This is the outer cover of a crop-spraying drone's body. It sheds spray, rain and sun from the service hatch and the screw heads on the top plate, and gives the drone a nose and a tail.

The datum is the drone's vertical axis on the plate's upper face; −y is forward.

- Two M4 threads in the plate, at (±147, 0), hold it. Rubber rings keep it 3 mm above the plate there.
- Rubber rests stand at (0, −220), 3 mm high, and at (0, 251), 16 mm high.
- Screw heads up to 6 mm high lie within 83 mm of the axis, and others 5 mm high at (±45, ±122), (0, 210), (0, 236), (±182, −105) and (±204, −118). Elsewhere they are 2.2 mm high.
- An antenna mast, 8 mm in diameter, rises at (133, 119).
- Rotor wash and vibration act on it; it carries no other load.
- It must lift off after two screws.
- Volume: 24 a year, without a forming tool.

At 24 a year without a forming tool, a cover with a raised middle has to come from flat sheet. One blank of 1 mm 5052-H32 is laser-cut and folded, so there are no seams to rivet or seal along the top.

A spine 124 mm wide stands 29 mm above the plate, well over the screw heads. A 45° slope on each side leads down to a flat wing, which has the 4.5 mm screw hole at x = ±147. The folds along the spine stiffen the thin sheet lengthwise.

The nose falls at 19° and the tail at 14°, towards the outer edges of their rubber rests. Cheeks and fins folded from their sides stiffen them against flutter. The wings are widest near the screws and taper aft, which lets them pass the mast.

Where two folds meet, the blank has 2 mm reliefs, so that the corners do not tear on the brake.

The model, in CadQuery:

```python
"""Canopy. The origin is on the drone's vertical axis, 3 mm above the plate's upper face: the undersides of the wings lie on z = 0."""

import math
import cadquery as cq

CLEAR = {3: 3.4, 4: 4.5, 5: 5.5, 6: 6.6, 8: 8.5}
CANOPY_T = 1
CANOPY_RELIEF = 2  # a notch where two folds meet
SPINE_W, SPINE_FRONT, SPINE_REAR, SPINE_H, SLOPE_ANGLE = 124, -149, 207, 26, 45
WING_FRONT, WING_TIP, WING_TIP_AT = 21, 87, 133  # widths, and the tip's place behind the front edge
NOSE_L, NOSE_ANGLE, NOSE_W, CHIN_L, CHIN_ANGLE, CHIN_W = 180, 19, 54, 50, 27, 92
CHEEK_ANGLE, CHEEK_REAR, CHEEK_FRONT = 41, (20, 83), (219, 36)  # corners: along the fold, out from it
TAIL_L, TAIL_ANGLE, TAIL_W, FIN_ANGLE, FIN_H, FIN_END_H = 100, 14, 68, 42, 31, 6
CANOPY_SCREW_X = 147
BOTH = (-1, 1)


def mirrored(half):
    """A whole outline from its half on +x."""
    return [*half, *[(-x, *rest) for x, *rest in reversed(half)]]


def outline(points, holes=()):
    """A flat panel with corners (x, y) or (x, y, radius), less holes (x, y, diameter). Its underside is on z = 0."""
    profile = cq.Workplane("XY").polyline([p[:2] for p in points]).close()
    for x, y, diameter in holes:
        profile = profile.moveTo(x, y).circle(diameter / 2)
    panel = profile.extrude(CANOPY_T)
    for x, y, radius in (p for p in points if len(p) == 3):
        panel = panel.edges(cq.selectors.NearestToPointSelector((x, y, CANOPY_T / 2))).fillet(radius)
    return panel


def strip(x0, x1, y0, y1):
    """A rectangle."""
    return outline([(x0, y0), (x1, y0), (x1, y1), (x0, y1)])


class Sheet:
    """Sheet metal: a base panel, and flanges folded from its edges. Each panel has its place in the piece."""

    def __init__(self, base, thickness, place):
        self.t = thickness
        self.places = [place]
        self.piece = cq.Workplane(obj=base.val().moved(place))

    def flange(self, on, start, end, angle, panel):
        """Folds panel up by angle from the edge start to end of panel on, which lies to the right of that edge. The new panel's x runs along the edge from its middle, its y outward."""
        radius = self.t
        start, end = cq.Vector(*start), cq.Vector(*end)
        along = end - start
        edge = self.places[on] * cq.Location(cq.Plane((start + end) * 0.5, along, (0, 0, 1)))
        axis_z = radius + self.t if angle > 0 else -radius
        bend = (
            cq.Workplane("XZ")
            .moveTo(0, self.t / 2)
            .rect(along.Length, self.t)
            .revolve(abs(angle), (0, axis_z), (math.copysign(1, angle), axis_z))
        )
        place = edge * cq.Location((0, 0, axis_z), (1, 0, 0), angle) * cq.Location((0, 0, -axis_z))
        self.piece = self.piece.union(bend.val().moved(edge)).union(panel.val().moved(place))
        self.places.append(place)
        return len(self.places) - 1


def sheet_canopy():
    """One blank: the spine, a slope and a wing on each side, the nose with its cheeks and chin, the tail with its fins."""
    half, length = SPINE_W / 2, SPINE_REAR - SPINE_FRONT - 2 * CANOPY_RELIEF
    middle, neck = (SPINE_FRONT + SPINE_REAR) / 2, half - CANOPY_RELIEF
    slope = math.radians(SLOPE_ANGLE)
    slope_l = (SPINE_H - 3 * CANOPY_T * (1 - math.cos(slope))) / math.sin(slope)
    wing_x = half + slope_l * math.cos(slope) + 3 * CANOPY_T * math.sin(slope)
    canopy = Sheet(strip(-half, half, SPINE_FRONT, SPINE_REAR), CANOPY_T, cq.Location((0, 0, SPINE_H)))
    for side in BOTH:
        front, rear = side * length / 2, -side * length / 2
        bank = canopy.flange(
            0,
            (side * half, middle + front),
            (side * half, middle + rear),
            -SLOPE_ANGLE,
            strip(-length / 2, length / 2, 0, slope_l),
        )
        wing = outline(
            [(front, 0), (front, WING_FRONT, 2), (front - side * WING_TIP_AT, WING_TIP, 2), (rear, FIN_END_H), (rear, 0)],
            [(side * middle, CANOPY_SCREW_X - wing_x, CLEAR[4])],
        )
        canopy.flange(bank, (-length / 2, slope_l), (length / 2, slope_l), SLOPE_ANGLE, wing)
    nose = canopy.flange(
        0, (neck, SPINE_FRONT), (-neck, SPINE_FRONT), -NOSE_ANGLE, outline(mirrored([(neck, 0), (NOSE_W / 2, NOSE_L)]))
    )
    tail = canopy.flange(
        0, (-neck, SPINE_REAR), (neck, SPINE_REAR), -TAIL_ANGLE, outline(mirrored([(neck, 0), (TAIL_W / 2, TAIL_L)]))
    )
    for panel, tip, angle in ((nose, (NOSE_W / 2, NOSE_L), CHEEK_ANGLE), (tail, (TAIL_W / 2, TAIL_L), FIN_ANGLE)):
        edge = cq.Vector(*tip) - cq.Vector(neck, 0)
        fold_l = edge.Length - 2 * CANOPY_RELIEF
        ends = [cq.Vector(neck, 0) + edge.normalized() * (CANOPY_RELIEF + along) for along in (0, fold_l)]
        if panel == nose:
            corners = [(*CHEEK_REAR, 2), (*CHEEK_FRONT, 1)]
        else:
            corners = [(2 * CANOPY_RELIEF, FIN_H, 2), (fold_l, FIN_END_H, 2)]
        for side in BOTH:
            facet = outline([(side * (fold_l / 2 - along), *rest) for along, *rest in [(0, 0), *corners, (fold_l, 0)]])
            canopy.flange(panel, *[(side * p.x, p.y) for p in ends[::-side]], -angle, facet)
    chin = NOSE_W / 2 - CANOPY_RELIEF
    canopy.flange(
        nose, (-chin, NOSE_L), (chin, NOSE_L), -CHIN_ANGLE, outline(mirrored([(chin, 0), (CHIN_W / 2, CHIN_L, 1)]))
    )
    return canopy.piece


result = sheet_canopy()
```
